A spring that clicks sliding camera controls into their settings. Each camera has three in different places, all to be the same part: 600,000 a year.

- The slider's straight edge has V notches 0.7 mm deep, with flanks at 35 degrees to the edge.
- Datum: the point on that edge above a notch's bottom.
- Mounting pins, 1.2 mm across, stand 15.8 and 23.8 mm along the edge and 2.9 mm out from it, on a flat seat.
- In one place a fixed rib fills the first 1.2 mm outside the edge, with a gap 3.6 mm wide at the notch.
- Force square to the edge: 1.5 to 2.5 N when riding between notches, and still some preload when seated.
- Thousands of clicks, dry.

All the motion lies in one plane, so a flat blank that bends edgewise will do, with no forming. I punch it from hard spring steel strip 0.4 mm thick and blacken it.

The nose has a 0.8 mm radius and settles on both flanks of the V, which centres the slider without play. It sits on a neck 1.6 mm wide that reaches through the rib's gap and keeps the arm 0.2 mm clear of the rib.

The arm is 0.7 mm wide and 14 mm long, which makes 2.6 N/mm. Seated, it is bent 0.25 mm and presses with 0.6 N. Riding on the edge it is bent 0.77 mm and gives 2.0 N, at about 850 MPa, well inside what hard strip bears.

The foot is 11.6 x 3 mm, with two 1.3 mm holes 8 mm apart for the staked pins, so the nose can't swing out of place.

The part in OpenSCAD (millimetres):

```openscad
// Detent spring. Origin at the tip of its nose.

$fn = 96;

STUD_HOLE = 1.3;
DETENT_T = 0.4;
DETENT_R = 0.8;
DETENT_ARM = 14;
DETENT_FOOT = [11.6, 3];
DETENT_HOLES = [[-15.8, -3.65], [-23.8, -3.65]];

r = DETENT_R;
end = -DETENT_ARM - DETENT_FOOT[0];
edge = DETENT_HOLES[0][1] + DETENT_FOOT[1] / 2;

module outline() {
    nose = [for (a = [0 : 360 / $fn : 180]) [r * cos(a), r * sin(a) - r]];

    polygon(concat(
        [[r, edge - 0.7]],
        nose,
        [
            [-r, edge],
            [end, edge],
            [end, edge - DETENT_FOOT[1]],
            [-DETENT_ARM, edge - DETENT_FOOT[1]],
            [-DETENT_ARM, edge - 0.7]
        ]
    ));
}

linear_extrude(DETENT_T)
    difference() {
        outline();
        for (p = DETENT_HOLES)
            translate(p)
                circle(d = STUD_HOLE);
    }
```
